Two posts stand on the earthed steel frame of a transformer's core and hold up a 12 mm insulating deck with a 33 kV tap selector. Everything is under hot oil. Deck and selector weigh less than 10 kg, and turning the selector twists them by up to 5 N m.

From the frame's top, the deck's underside is at 115.6 mm. A steel tab, 50 mm wide, 50 mm high and 6 mm thick, is welded to the frame beside each post. It has two 6.6 mm holes at 32 mm height, 28 mm apart. Insulating M6 x 25 screws come down through the deck, but the selector's foot covers the deck from 8 mm behind the post's centre, so their 10 mm heads must stay in front of that. At least 60 mm of insulating surface is needed between the tab and the deck. We use 600 posts a year.

Insulation matters more here than strength, so the post is a solid block of phenolic laminate. It keeps its size in hot oil and holds a thread. I saw it to 20 x 60 x 115.6 mm, then drill and tap it.

The tab ends at 50 mm, which leaves 65.6 mm of bare laminate up to the deck. The 60 mm width runs front to back, against the tipping of the deck, and covers the tab with 5 mm to spare at each side. Two 6.6 mm cross holes match the tab.

Two M6 threads in the top take the deck. One is on the centre and one 22 mm in front of it. A 10 mm head on the centre then reaches 5 mm back, 3 mm short of the selector's foot. The threads are 16 mm deep, and a 25 mm screw through the 12 mm deck uses 13 mm of that.

The model, in build123d:

```python
"""Deck post."""

import math
from build123d import *

BOTH = (-1, 1)
STANDING = (Align.CENTER, Align.CENTER, Align.MIN)
CLEAR = {6: 6.6, 8: 9, 10: 11, 12: 13, 24: 26}
COARSE = {4: 0.7, 6: 1, 10: 1.5, 12: 1.75, 16: 2}
TAP_DRILL = {4: 3.3, 6: 5, 10: 8.5, 12: 10.2, 16: 14}
DRILL_POINT, RUN_OUT = 140, 3  # degrees; pitches by which a blind hole is drilled past its thread
SKID_Z = 660
CHANNEL_H = 55
WALL_T = 4
WALL_H = 855
TROUGH_H = 180
FLOOR_Z = SKID_Z + CHANNEL_H
WALL_Z = FLOOR_Z + TROUGH_H
RIM_Z = WALL_Z + WALL_H
RIM_T = 8
STOP_H = 4
COVER_T = 5
COVER_Z = RIM_Z + RIM_T + STOP_H
TOP_Z = COVER_Z + COVER_T
SELECTOR_TOP = -94
PLAY = 0.2
HANGER_T = 20
HANGER_LIP = 6
HANGER_THREAD_L = 16
RACK_H = 20
CONTACT_BAR_H = 40
PINION_TOP = SELECTOR_TOP - HANGER_T - PLAY
RACK_TOP = PINION_TOP + HANGER_LIP
CONTACT_BAR_TOP = RACK_TOP - RACK_H - PLAY
HANGER_FOOT = CONTACT_BAR_TOP - CONTACT_BAR_H
FRAME_Z = FLOOR_Z + WALL_T
FRAME_H = 752
FRAME_TOP = FRAME_Z + FRAME_H
DECK_T = 12
DECK_Z = TOP_Z + HANGER_FOOT - DECK_T
POST_W = 60
POST_T = 20
POST_H = DECK_Z - FRAME_TOP
POST_BOLT_UP = 32
POST_BOLT_PITCH = 28
POST_SCREW_YS = (-22, 0)


def stepped(steps):
    """Half the section of a turned piece, or of its bore."""
    with BuildSketch(Plane.XZ) as section:
        for d, start, end in steps:
            with Locations((0, start)):
                Rectangle(d / 2, end - start, align=Align.MIN)
    return section.sketch


def outline(points, plane=Plane.XY):
    with BuildSketch(plane) as shape:
        with BuildLine():
            Polyline(*points, close=True)
        make_face()
    return shape.sketch


def drilled(d, mouth, floor):
    """Half the section of a blind hole along z, with the drill's point beyond its floor."""
    tip = floor + math.copysign(d / 2 / math.tan(math.radians(DRILL_POINT / 2)), floor - mouth)
    return outline([(0, mouth), (d / 2, mouth), (d / 2, floor), (0, tip)], Plane.XZ)


def tapped_hole(d, mouth, floor):
    """The room of a blind thread along z, with the run-out and the drill's point."""
    with BuildPart() as room:
        revolve(stepped([(d, *sorted((mouth, floor)))]), Axis.Z)
        revolve(drilled(TAP_DRILL[d], mouth, floor + math.copysign(RUN_OUT * COARSE[d], floor - mouth)), Axis.Z)
    return room.part


tapped = tapped_hole(6, POST_H, POST_H - HANGER_THREAD_L)
with BuildPart() as post:
    Box(POST_T, POST_W, POST_H, align=STANDING)
    with Locations(*[(0, y) for y in POST_SCREW_YS]):
        add(tapped, mode=Mode.SUBTRACT)
    with Locations(*[Plane.YZ * Pos(s * POST_BOLT_PITCH / 2, POST_BOLT_UP) for s in BOTH]):
        Hole(CLEAR[6] / 2)

result = post.part
```
